Two vee blocks carry an axle housing on a welded table that is too large to machine flat. Something must fill the gap under each block and make up the table's error in height and slope.

- Vee block's foot: 80 × 176 mm, nominally 3 mm above the table
- Across the long side, from the middle: M12 screws at ±55 mm, and 10 mm dowels at ±25 mm that locate the block in the table
- Final thickness and slope are found at assembly, with a master housing in the vees
- Load: clamped by both screws, plus about 2.5 kN of work
- Must be removable for correction without losing the block's position
- 80 a year

What this piece really delivers is two faces at the right distance and angle, so it is a plain plate that can be ground. I cut it by laser from 4 mm S235 sheet and grind both faces just clean, then take the last cut to suit the master housing, which leaves the nominal 3 mm where the table is true. The spare 1 mm cleans up both faces and leaves some height in hand where the table lies low.

It covers the whole foot, 80 × 176 mm with 2 mm corners. Under 2.5 kN the pressure is only about 0.2 MPa, and the block can't rock on a narrow strip.

All four holes are 13.5 mm. For the M12 screws that is normal clearance. Round the 10 mm dowels it leaves 1.75 mm on every side, on purpose: the dowels locate block to table directly, and the chock has no say in it. It can be taken out, reground and put back without touching a reamed hole.

The model, in FreeCAD:

```python
"""Rest chock. Ground to bring its vee to the master housing."""

import FreeCAD as App
import Part
from FreeCAD import Vector

CLEAR = {3: 3.4, 4: 4.5, 5: 5.5, 6: 6.6, 8: 9, 10: 11, 12: 13.5, 16: 18, 20: 22}
CHOCK_T = 3
END_REST = (176, 190)
REST_T = 80
REST_BOLT_Y = 55
REST_DOWEL_Y = 25


def plate(width, height, thickness, radius):
    """A plate centred on z with rounded corners."""
    box = Part.makeBox(width, height, thickness, Vector(-width / 2, -height / 2, 0))
    uprights = [e for e in box.Edges if abs(e.Length - thickness) < 1e-6]
    return box.makeFillet(radius, uprights)


def both_sides(xs, y):
    return [(x, side * y) for side in (-1, 1) for x in xs]


thickness = CHOCK_T
radius = 2
holes = [(both_sides([0], REST_BOLT_Y), CLEAR[12]), (both_sides([0], REST_DOWEL_Y), CLEAR[12])]

part = plate(REST_T, END_REST[0], thickness, radius)
for where, d in holes:
    for x, y in where:
        part = part.cut(Part.makeCylinder(d / 2, thickness + 2, Vector(x, y, -1)))

result = part
Part.show(result)
```
